- Carries a camera of up to 5 kg at the end of a motorised head's cradle, and grips a second rod for lens accessories.
- Datum: axis of the supporting rod, which is 15 mm across and runs along z; y up, z from this part's mid-width.
- The bar slides along that rod and is clamped by hand with an M4 screw. A key, 6.6 x 8.5, runs in the rod's groove. It seats at y = 7, centred on x = 11, z = 5.75, and is held by one M3 from above.
- Accessory rod: 15 mm, parallel, at x = 138, with its own M4 hand screw.
- Camera screw: 1/4-20, neck 4.6 across and 6.8 long, collar 20 across. It must slide at least 40 mm along x and never fall out. Its knob below is 47 across.
- Two rubber pads under the camera: 96.6 x 12.1 x 1.5.
- 1,200 a year; it is handled and seen.

Two parallel bores, a slot and two clamps in one stiff piece suit milling from 6061-T6. The side outline is cut first, with both bores reamed through.

Between the rod blocks the bar is a plate 7 mm thick and 41 wide. With 5 kg at 95 mm from the rod, the moment at the slot's start is 49 N x 53 mm = 2.6 N m. On a net section of about 35.5 x 5.6 mm that is 14 MPa.

The blocks stand 97 mm apart, so the 47 mm knob travels 50 mm. The slot is 5.5 mm wide, narrower than the screw's thread. One end is tapped 1/4-20: the screw is wound through there once, and is then captive.

A gap across the rod's block gives the key its place. It also frees one jaw, 21.5 mm long, for the hand screw to pull up, while the last 10 mm stay a closed ring. The pads lie in grooves 0.8 mm deep.

The part in FreeCAD (millimetres):

```python
"""Camera bar."""

import math
import FreeCAD as App
import Part
from FreeCAD import Vector

PITCH = {2: 0.4, 2.5: 0.45, 3: 0.5, 4: 0.7}
CLEARANCE = {2: 2.2, 2.5: 2.7, 3: 3.4, 4: 4.5}
COUNTERBORE = {3: 6, 4: 7.5}
DRILLED_PAST = 2  # pitches of drilled hole under a blind thread
CAMERA_D = 6.35
ROD_D = 15
SLIT = 3
WING_OFFSET = 11.5
BAR_W, BAR_END, BAR_SPAN, BAR_TOP, BAR_UNDER, BAR_EDGE = 41, 10, 138, 17, 10, 0.7
BAR_TOP_R, BAR_LOW_R, JAW_R, ROOT_R, STEP_R = 4, 5, 3.5, 10, 6
ROD_JAW, FREE_JAW, FREE_STEP = 21.5, 19.5, 30.5
GAP_FROM, GAP_TO, GAP_FLOOR, ROD_WING_AT, BAR_THREAD = 1, 10.5, 7, (14.5, -10), 7.1
SLOT_L, SLOT_W, RECESS_W, RECESS_DEPTH = 54, 5.5, 21, 0.6
GRIP_L = 97
GRIP_W = 12.5
GRIP_SUNK = 0.8
GRIP_Z = 11
ROD_KEY_X = 11
ROD_KEY_SINK = 3.2


def cord_face(circles):
    """The face inside a cord laid anticlockwise round circles (x, y, r); it passes a negative r on the other side."""
    ways = []
    for (x0, y0, r0), (x1, y1, r1) in zip(circles, circles[1:] + circles[:1]):
        ratio = (r0 - r1) / math.hypot(x1 - x0, y1 - y0)
        ways.append(math.atan2(y1 - y0, x1 - x0) - math.acos(ratio if abs(ratio) < 1 - 1e-9 else round(ratio)))
    on = lambda c, a: Vector(c[0] + c[2] * math.cos(a), c[1] + c[2] * math.sin(a), 0)
    edges = []
    for k, circle in enumerate(circles):
        a, b = ways[k - 1], ways[k]
        if circle[2]:
            turn = (b - a) % math.tau if circle[2] > 0 else -((a - b) % math.tau)
            edges.append(Part.Arc(on(circle, a), on(circle, a + turn / 2), on(circle, b)).toShape())
        start, end = on(circle, b), on(circles[(k + 1) % len(circles)], b)
        if (end - start).Length > 1e-5:
            edges.append(Part.LineSegment(start, end).toShape())
    return Part.Face(Part.Wire(edges))


def slot(origin, length, width, depth, eye=None):
    """A slot along x, length between its centres, that rises by depth from origin; eye is the diameter of a wider +x end."""
    a, r = length / 2, width / 2
    eye_r = eye / 2 if eye else r
    neck = a - math.sqrt(eye_r ** 2 - r ** 2)
    p1, p2 = origin + Vector(-a, 0, -r), origin + Vector(neck, 0, -r)
    p3, p4 = origin + Vector(neck, 0, r), origin + Vector(-a, 0, r)
    edges = [
        Part.LineSegment(p1, p2).toShape(),
        Part.Arc(p2, origin + Vector(a + eye_r, 0, 0), p3).toShape(),
        Part.LineSegment(p3, p4).toShape(),
        Part.Arc(p4, origin + Vector(-a - r, 0, 0), p1).toShape(),
    ]
    return Part.Face(Part.Wire(edges)).extrude(Vector(0, depth, 0))


def drilled(part, y, way, points, d, depth):
    """Holes at points (x, z), drilled along +y (way 1) or -y (way -1) from the height y."""
    for x, z in points:
        part = part.cut(Part.makeCylinder(d / 2, depth, Vector(x, y, z), Vector(0, way, 0)))
    return part


def tapped(part, y, way, points, size, depth):
    """Blind threads, drilled on at the core size."""
    part = drilled(part, y, way, points, size, depth)
    return drilled(part, y, way, points, size - PITCH[size], depth + DRILLED_PAST * PITCH[size])


def counterbored(part, y, way, points, size, sink, depth):
    part = drilled(part, y, way, points, CLEARANCE[size], depth)
    return drilled(part, y, way, points, COUNTERBORE[size], sink)


ROD_KEY_Z = (GAP_FROM + GAP_TO) / 2


def bar_outline():
    """The bar's side: the rod's block at the origin, the plate, and the block for a second rod."""
    left, right, low, jaw, step = -BAR_END, BAR_SPAN + BAR_END, -BAR_END, BAR_SPAN - FREE_JAW, BAR_SPAN - FREE_STEP
    run = math.sqrt((2 * STEP_R) ** 2 - (2 * STEP_R - BAR_UNDER + GAP_FLOOR) ** 2)
    return cord_face([(left + BAR_LOW_R, low + BAR_LOW_R, BAR_LOW_R), (ROD_JAW - JAW_R, low + JAW_R, JAW_R), (ROD_JAW + ROOT_R, BAR_UNDER - ROOT_R, -ROOT_R),
                      (step, BAR_UNDER - STEP_R, -STEP_R), (step + run, GAP_FLOOR + STEP_R, STEP_R), (BAR_SPAN + 2, GAP_FLOOR, 0), (BAR_SPAN + 2, -SLIT / 2, 0), (jaw, -SLIT / 2, 0),
                      (jaw + JAW_R, low + JAW_R, JAW_R), (right - BAR_LOW_R, low + BAR_LOW_R, BAR_LOW_R),
                      (right - BAR_TOP_R, BAR_TOP - BAR_TOP_R, BAR_TOP_R), (left + BAR_TOP_R, BAR_TOP - BAR_TOP_R, BAR_TOP_R)])


BAR_MIDDLE = BAR_SPAN / 2
FREE_WING_AT = (BAR_SPAN - WING_OFFSET, 0)

bar = bar_outline().extrude(Vector(0, 0, BAR_W))
bar.translate(Vector(0, 0, -BAR_W / 2))
rod = Part.makeCylinder(ROD_D / 2, BAR_W + 2, Vector(0, 0, -BAR_W / 2 - 1))
free_rod = Part.makeCylinder(ROD_D / 2, BAR_W + 2, Vector(BAR_SPAN, 0, -BAR_W / 2 - 1))
free_rod.rotate(Vector(BAR_SPAN, 0, 0), Vector(0, 0, 1), 180)  # the seam lies in the open gap
bar = bar.cut(rod).cut(free_rod).removeSplitter()
bar = bar.makeChamfer(BAR_EDGE, [e for e in bar.Edges if abs(abs(e.CenterOfMass.z) - BAR_W / 2) < 1e-4])

bar = bar.cut(Part.makeBox(2 * (ROD_JAW + ROOT_R), BAR_W, GAP_TO - GAP_FROM,
                           Vector(-ROD_JAW - ROOT_R, GAP_FLOOR - BAR_W, GAP_FROM)))
bar = bar.cut(Part.makeBox(ROD_JAW + ROOT_R, GAP_FLOOR + SLIT / 2, BAR_W,
                           Vector(0, -SLIT / 2, GAP_TO - BAR_W)))
bar = bar.removeSplitter()

bar = bar.cut(slot(Vector(BAR_MIDDLE, BAR_UNDER, 0), SLOT_L, RECESS_W, RECESS_DEPTH))
for z in (-GRIP_Z, GRIP_Z):
    bar = bar.cut(slot(Vector(BAR_MIDDLE, BAR_TOP - GRIP_SUNK, z), GRIP_L - GRIP_W, GRIP_W, GRIP_SUNK))
# 1/4-20: the camera screw is screwed through the slot's wide end, and is then captive
bar = bar.cut(slot(Vector(BAR_MIDDLE, BAR_UNDER, 0), SLOT_L, SLOT_W, BAR_TOP - BAR_UNDER, CAMERA_D))

bar = counterbored(bar, BAR_TOP, -1, [(ROD_KEY_X, ROD_KEY_Z)], 3, ROD_KEY_SINK, BAR_TOP - GAP_FLOOR)
bar = drilled(bar, -BAR_END, 1, [ROD_WING_AT, FREE_WING_AT], CLEARANCE[4], BAR_END)
bar = tapped(bar, GAP_FLOOR, 1, [ROD_WING_AT, FREE_WING_AT], 4, BAR_THREAD)

result = bar.removeSplitter()
Part.show(result)
```
